Every lead of a welding robot ends at this panel, which closes the box at the back of its iron base. Datum: middle of the box's opening (204 × 80 mm), seen from inside the box, y to the right and z up, in mm.

- Box: M5 threads at (±111, −44 / 0 / +44); its face is at least 238 wide and runs from z = −52 to 54. A 1 mm rubber gasket lies between.
- Two heavy connectors at (75, 0) and (8, 0): rear body 33 × 63, M4 screws from outside on 32 × 83.
- Welding socket, M24 thread, at (−84, −22).
- Gas fittings, M12, at (−84, 8) and (−84, 28).
- Battery box outside at (−45, −8): two M3 screws from inside, 36 apart upright; its leads pass through near the middle.
- Circuit board inside at (−45, 0): four press-in standoffs with 4.2 shanks on 29 × 65.
- M5 earth screw from outside at (−45, 34).

Plugs are pulled by hand. IP54; 2,000 a year.

A panel with this many openings is cheapest as one laser-cut blank, and S235 takes threads, press-in standoffs and paint. It measures 238 × 104 mm with 6 mm corners, just inside the box's face.

The plate itself must press the gasket between its screws. At 5 mm it is (5/3)³ = 4.6 times as stiff as at 3 mm. The same thickness gives the M4 connector screws seven turns of thread, so they need no nuts.

Connector windows are 35 × 65 mm, 1 mm clear all round. The M24 and M12 fittings get 24.5 and 12.5 mm holes. The battery has two 3.4 mm screw holes and a 10 mm hole for its leads. The M5 earth thread is tapped through, and the outer face under its lug is masked from the paint, which would insulate it.

The box offers threads only at the two ends, 222 mm apart. With those alone the plate would not press the gasket along its long edges: to squeeze two 12 mm strips of rubber (about 4 MPa) by 0.2 mm takes 19 N/mm, under which the plate would bow 2.7 mm over the 222 mm, even without its windows. So it has four more 5.5 mm holes, at (−27, ±46) and (41.5, ±46), where the screw heads clear the connectors and the battery box. The longest span is 84 mm and the bow 2.7 × (84/222)⁴ = 0.06 mm, or about 0.1 mm if the openings took half the plate's width. The box's designer is asked for four M5 threads to match, 10 mm deep, and the gasket's designer for four 5.5 mm holes.

The long edges remain the place to check in the spray test.

The model, in build123d:

```python
"""Connector plate. Its x and y are the brief's y and z, from an origin 74 mm below the brief's datum; z = 0 is the outer face, z = 5 the one on the gasket."""

from collections import namedtuple
from build123d import *

CENTRE = (0, 0)
LEAD = 0.5  # lead-in chamfer of every seat and spigot
PITCH = {3: 0.5, 4: 0.7, 5: 0.8, 6: 1, 8: 1.25, 10: 1.5, 12: 1.75, 14: 2, 16: 2}
CLEAR = {3: 3.4, 4: 4.5, 5: 5.5, 6: 6.6, 8: 9, 10: 11, 12: 13.5, 14: 15.5, 16: 18}


def grid_of(wide, high, about=CENTRE):
    return [(about[0] + u * wide / 2, about[1] + v * high / 2) for u, v in ((1, 1), (-1, 1), (-1, -1), (1, -1))]


def shifted(points, by):
    return [(u + by[0], v + by[1]) for u, v in points]


BOX_WIDTH = 244
BOX_MIDDLE = (0, 74)
BOX_SCREWS = shifted([(side * (BOX_WIDTH / 2 - 11), z) for side in (-1, 1) for z in (-44, 0, 44)], BOX_MIDDLE)
EDGE_SCREWS = shifted([(y, side * 46) for y in (-27, 41.5) for side in (-1, 1)], BOX_MIDDLE)  # they press the gasket along the long edges; box and gasket are to match
WAYS = {"+X": (1, 0, 0), "-X": (-1, 0, 0), "+Y": (0, 1, 0), "-Y": (0, -1, 0), "+Z": (0, 0, 1), "-Z": (0, 0, -1)}
PLANES = {"X": Plane.YZ, "Y": Plane.XZ, "Z": Plane.XY}
UP, DOWN = (Align.CENTER, Align.CENTER, Align.MIN), (Align.CENTER, Align.CENTER, Align.MAX)


def spot(way, level, point=CENTRE):
    """The point at that level along an axis; point gives the two other coordinates, in their order."""
    u, v = point
    return {"X": (level, u, v), "Y": (u, level, v), "Z": (u, v, level)}[way[-1]]


def at(way, level, point=CENTRE, turn=0):
    """A place whose z looks that way."""
    return Location(Plane(spot(way, level, point), (0, 1, 0) if way[1] == "X" else (1, 0, 0), WAYS[way])) * Rot(0, 0, turn)


def outline(*corners):
    """A polygon; a third number rounds that corner."""
    with BuildSketch() as sketch:
        with BuildLine():
            Polyline(*[c[:2] for c in corners], close=True)
        make_face()
        for c in corners:
            if len(c) > 2:
                fillet(sketch.vertices().sort_by_distance((*c[:2], 0))[0], c[2])
    return sketch.sketch


def oblong(wide, high, radius=0, about=CENTRE, turn=0):
    with BuildSketch() as sketch:
        with Locations(about):
            if 2 * radius == min(wide, high):
                SlotOverall(max(wide, high), 2 * radius, rotation=turn + 90 * (high > wide))
            elif radius:
                RectangleRounded(wide, high, radius, rotation=turn)
            else:
                Rectangle(wide, high, rotation=turn)
    return sketch.sketch


def prism(sketch, axis, start, end, draft=0, edge=0):
    """A sketch extruded along an axis. It narrows toward the end by the draft, and its far edge may be rounded."""
    face = sketch.face()
    with BuildPart() as part:
        extrude(face if face.normal_at().Z > 0 else -face, abs(end - start), taper=draft)
        if edge:
            fillet(part.faces().sort_by(Axis.Z)[-1].edges(), edge)
    solid = part.solid() if (end > start) != (axis == "Y") else part.solid().mirror(Plane.XY)
    return solid.moved(Pos(spot(axis, start)) * Location(PLANES[axis]))


Facing = namedtuple("Facing", "name way level")  # all that stands above the level
Bore = namedtuple("Bore", "name way level points d depth cored fit", defaults=(0, False))  # cored: the hole that is there before
Pocket = namedtuple("Pocket", "name way level points size radius depth")
LeadIn = namedtuple("LeadIn", "name way level points d")  # at the far mouth of a bore that is cut from the other side
Drilled = namedtuple("Drilled", "name way level points d depth")
Tapped = namedtuple("Tapped", "name way level points d depth drill pitch", defaults=(0, 0))


def tap_drill(cut):
    """Diameter and depth of the hole under a thread, and the pitch."""
    pitch = cut.pitch or PITCH[cut.d]
    return round(cut.d - pitch + 0.01, 1), cut.drill or cut.depth + 3 * pitch, pitch


def machine(cuts):
    """Cuts a list of features into the part that is being built."""
    for cut in cuts:
        with Locations(*[at(cut.way, cut.level, p) for p in ([CENTRE] if isinstance(cut, Facing) else cut.points)]):
            if isinstance(cut, Facing):
                Box(2000, 2000, 50, align=UP, mode=Mode.SUBTRACT)
            elif isinstance(cut, Pocket):
                add(prism(oblong(*cut.size, cut.radius), "Z", -cut.depth, 0), mode=Mode.SUBTRACT)
            elif isinstance(cut, LeadIn):
                Cone(cut.d / 2 - LEAD, cut.d / 2 + LEAD, 2 * LEAD, align=DOWN, mode=Mode.SUBTRACT)
            else:
                r = cut.d / 2
                wall = [(r, 0), (r, -cut.depth)]
                if isinstance(cut, Bore) and cut.fit:
                    wall[:1] = [(r + LEAD, 0), (r, -LEAD)]
                if isinstance(cut, Tapped) and tap_drill(cut)[1] > cut.depth:
                    core, deep, _ = tap_drill(cut)
                    wall += [(core / 2, -cut.depth), (core / 2, -deep)]
                add(Solid.revolve((Plane.XZ * outline((0, 0), *wall, (0, wall[-1][1]))).face(), 360, Axis.Z), mode=Mode.SUBTRACT)


Sheet = namedtuple("Sheet", "shape thick cuts", defaults=((),))


def pierced(shape, *holes, windows=()):
    """A flat outline with round holes (diameter, points) and windows."""
    with BuildSketch() as sketch:
        add(shape)
        for diameter, points in holes:
            with Locations(*points):
                Circle(diameter / 2, mode=Mode.SUBTRACT)
        for window in windows:
            add(window, mode=Mode.SUBTRACT)
    return sketch.sketch


def tapped_through(name, points, size, thick):
    return Tapped(name, "+Z", thick, points, size, thick + 2 * PITCH[size])


CONNECTOR_GAUGE = 5
MAIN_SOCKET, SIGNAL_SOCKET, WELD_SOCKET, GAS_SOCKETS = (75, 74), (8, 74), (-84, 52), [(-84, 82), (-84, 102)]
SOCKET_SCREWS = grid_of(32, 83)
SOCKET_WINDOW = (35, 65)
BATTERY, BOARD, PLATE_EARTH = [(-45, z) for z in (66, 74, 108)]
BATTERY_SCREWS = [(0, -18), (0, 18)]
BOARD_HOLES = grid_of(29, 65)


def connector_plate_sheet():
    sockets, thick = (MAIN_SOCKET, SIGNAL_SOCKET), CONNECTOR_GAUGE
    shape = pierced(oblong(BOX_WIDTH - 6, 104, 6, BOX_MIDDLE), (CLEAR[5], BOX_SCREWS + EDGE_SCREWS), (24.5, [WELD_SOCKET]), (12.5, GAS_SOCKETS), (10, [BATTERY]), windows=[oblong(*SOCKET_WINDOW, 3, middle) for middle in sockets])
    return Sheet(shape, thick, [tapped_through("socket screws", [point for middle in sockets for point in shifted(SOCKET_SCREWS, middle)], 4, thick), tapped_through("earth screw", [PLATE_EARTH], 5, thick),
                                Drilled("standoffs", "+Z", thick, shifted(BOARD_HOLES, BOARD), 4.2, thick), Drilled("battery screws", "+Z", thick, shifted(BATTERY_SCREWS, BATTERY), CLEAR[3], thick)])


sheet = connector_plate_sheet()

with BuildPart() as part:
    extrude(sheet.shape, sheet.thick, dir=(0, 0, 1))
    machine(sheet.cuts)

result = part.part
```
